- The part that the user pushes, pulls and steers a lawn roller by.
- Datum: the axle, 170 mm above the ground, at the middle of the roller's width.
- Two arms: 20.6 mm round tubes, leaning inward by 15 degrees toward the grip. Each ends 507 mm from the axle and 197 mm from the middle.
- Each arm has two 6.6 mm holes in the frame's plane, square to the tube, at (449.5, 212.3) and (488.1, 201.9) mm from axle and middle.
- Bolts: M6 x 40, with a 1.6 mm washer and a 7 mm locknut on the arm's inner side.
- Hands at 700 to 850 mm; the frame swings freely about the axle.
- Loads at the grip: 300 N along the frame with 120 N sideways.
- Stored flat, the roller may be 1.1 m long, 170 mm of it drum beyond the axle.
- Outdoors; 15,000 a year.

One bent tube gives a smooth grip and two legs: S235, 20.6 x 2 mm, powder coated. Both bends have a 40 mm radius and lie in one plane. The grip is 815 mm from the axle, so it reaches 850 mm with the frame at about 57 degrees, and the stored roller is just under 1 m long.

Round tubes side by side would touch only along a line and rock. Each end is therefore pressed into a hollow saddle, 82 mm long, that cradles the outside of its arm. The saddle adds 8 mm, so the bolt passes 8 + 20.6 + 1.6 + 7 = 37.2 mm and shows 2.8 mm beyond the nut.

The bolt holes, 6.6 mm, are 20 and 60 mm from each end and are pierced after pressing, which would otherwise distort them. The upper one is the weak spot: an estimated 120 to 200 MPa when steering, still to be tested. A 4 mm drain sits under the grip.

The model, in CadQuery:

```python
"""Handle. The middle of the grip is its origin. Until they are pressed, its ends are round and have no holes."""

from math import cos, radians, sin, tan
import cadquery as cq

TUBE_D = 20.637
TUBE_WALL = 2
BEND_R = 40
RUN_OUT = 1.2 * TUBE_D  # from a pressed end back to round
DRAIN_D = 4
ARM_X = 277  # from the drum's middle to each arm's axis
ARM_KNEE = 208  # from the axle to the bend
ARM_LEG = 310  # from the bend to the open end
SPLAY = 15
REACH = 815  # from the axle to the grip
LAP = 80
LAP_BOLTS = (20, 60)  # from the handle's ends
SADDLE_L = LAP + 2  # room for the arm's end
SADDLE_T = 8  # from the arm to the saddle's back, which stays in line with the leg
SADDLE_BACK_R = 13.7  # the tube keeps its girth
SADDLE_EDGE_R = 3
SADDLE_FOLDS = (-35, 35, 90, 270, 325)  # round the tube: what becomes hollow, edge, back and edge
BOLT_HOLE = 6.6
LEG = cq.Location((-ARM_X, -ARM_KNEE, 0), (0, 0, 1), SPLAY)
HANDLE_END = (LEG * cq.Location((-SADDLE_T, LAP - ARM_LEG, 0))).toTuple()[0]
HANDLE_DEPTH = REACH + HANDLE_END[1]
GRIP_X = -HANDLE_END[0] - HANDLE_DEPTH * tan(radians(SPLAY))


def saddle_end():
    """A tube's end with its +X side pressed in to the arm's radius, from z = 0 up to where it is round again."""
    solids = []
    for inset in (0, TUBE_WALL):  # the outside, then the bore
        crescent = (
            cq.Sketch()
            .push([(SADDLE_BACK_R - TUBE_D / 2, 0)])
            .circle(SADDLE_BACK_R - inset)
            .push([(SADDLE_T, 0)])
            .circle(TUBE_D / 2 + inset, mode="s")
            .reset()
            .vertices()
            .fillet(SADDLE_EDGE_R - inset)
        )
        saddle = cq.Workplane("XY").placeSketch(crescent).extrude(SADDLE_L)
        arcs = [
            cq.Edge.makeCircle(
                TUBE_D / 2 - inset, cq.Vector(0, 0, SADDLE_L + RUN_OUT), cq.Vector(0, 0, 1), start, end
            )
            for start, end in zip(SADDLE_FOLDS, SADDLE_FOLDS[1:])
        ]
        run_out = cq.Solid.makeLoft([saddle.faces(">Z").wires().val(), cq.Wire.assembleEdges(arcs)])
        solids.append(saddle.union(cq.Workplane(obj=run_out)))
    outside, bore = solids
    bolt_holes = (
        cq.Workplane("YZ")
        .pushPoints([(0, at) for at in LAP_BOLTS])
        .circle(BOLT_HOLE / 2)
        .extrude(TUBE_D, both=True)
    )
    return outside.cut(bore).cut(bolt_holes)


def bent_tube(x, y):
    """Frame tube along a path with rounded corners, from (-x, y) by way of the grip to (x, y)."""
    splay = radians(SPLAY)
    setback = BEND_R * tan(radians(90 - SPLAY) / 2)  # from a corner to where its bend starts
    bend_x = GRIP_X + setback * sin(splay)
    bend_y = setback * cos(splay)
    path = (
        cq.Workplane("XY")
        .moveTo(-x, y)
        .lineTo(-bend_x, bend_y)
        .tangentArcPoint((-GRIP_X + setback, 0), relative=False)
        .lineTo(GRIP_X - setback, 0)
        .tangentArcPoint((bend_x, bend_y), relative=False)
        .lineTo(x, y)
    )
    start = cq.Plane(origin=(-x, y, 0), xDir=(0, 0, 1), normal=(sin(splay), -cos(splay), 0))
    return cq.Workplane(start).circle(TUBE_D / 2).circle(TUBE_D / 2 - TUBE_WALL).sweep(path)


pressed = True

round_from = SADDLE_L + RUN_OUT if pressed else 0
handle = bent_tube(
    -HANDLE_END[0] - round_from * sin(radians(SPLAY)),
    HANDLE_DEPTH - round_from * cos(radians(SPLAY)),
)
if pressed:
    saddle = (
        saddle_end()
        .rotate((0, 0, 0), (1, 0, 0), 90)
        .rotate((0, 0, 0), (0, 0, 1), SPLAY)
        .translate((HANDLE_END[0], HANDLE_DEPTH, 0))
    )
    handle = handle.union(saddle).union(saddle.rotate((0, 0, 0), (0, 1, 0), 180))

# a drain under the grip, which lies lowest at rest
drain = cq.Workplane("XY").circle(DRAIN_D / 2).extrude(-TUBE_D)

result = handle.cut(drain)
```
